Two hydraulic cylinders tilt the fan duct of a firefighting robot, and this part takes their force into the duct. The cylinder eyes have a 20 mm bore, are 20 mm wide and sit 385 mm to either side of the duct's middle. The thin duct wall is 314 mm from the middle on the same line, and the space straight through the duct is free, though air flows there. Each cylinder pushes with up to 10 kN, both in the same direction, and its eye swings about 26° on the part. The eyes must be removable and must not slide off. It works in water mist, and we need 40 a year.

Two stubs welded to a thin wall would tear at it, since each eye sits 71 mm outside. One bar straight through the duct lets the two bending moments balance inside the bar, and the wall carries only the direct force. The bar does stand in the airflow.

At the wall the moment is 10 kN × 71 mm = 710 N m. A 35 mm bar sees 169 MPa. One of 30 mm would see 268 MPa, more than annealed 304 stands.

It is bright stainless bar, 791 mm long, with a journal turned at each end: 19.94 mm for the 20 mm eye, and 21 mm long so that the eye has 1 mm of side play. The shoulder stops the eye inward. An M8 thread in each end takes a screw and washer to keep it on.

The part in CadQuery (millimetres):

```python
"""Trunnion bar."""

import cadquery as cq

FORK_GAP = 21
RETAINER_TAP = 16
TRUNNION_D = 35
STRUT_Y = 385
STRUT_EYE = 20


def tapped(body, d, depth, face):
    """A blind thread, and the tap drill's hole three pitches beyond it."""
    pitch = {5: 0.8, 6: 1, 8: 1.25, 10: 1.5, 12: 1.75, 16: 2}[d]
    body = body.faces(face).workplane().hole(d, depth)
    return body.faces(face).workplane().hole(d - pitch, depth + 3 * pitch)


r, shoulder = STRUT_EYE / 2 - 0.03, STRUT_Y - FORK_GAP / 2
journals = cq.Workplane("XY").cylinder(2 * (shoulder + FORK_GAP), r).faces("<Z or >Z").edges().chamfer(1)
part = cq.Workplane("XY").cylinder(2 * shoulder, TRUNNION_D / 2).union(journals)
for face in ("<Z", ">Z"):
    part = tapped(part, 8, RETAINER_TAP, face)

result = part
```
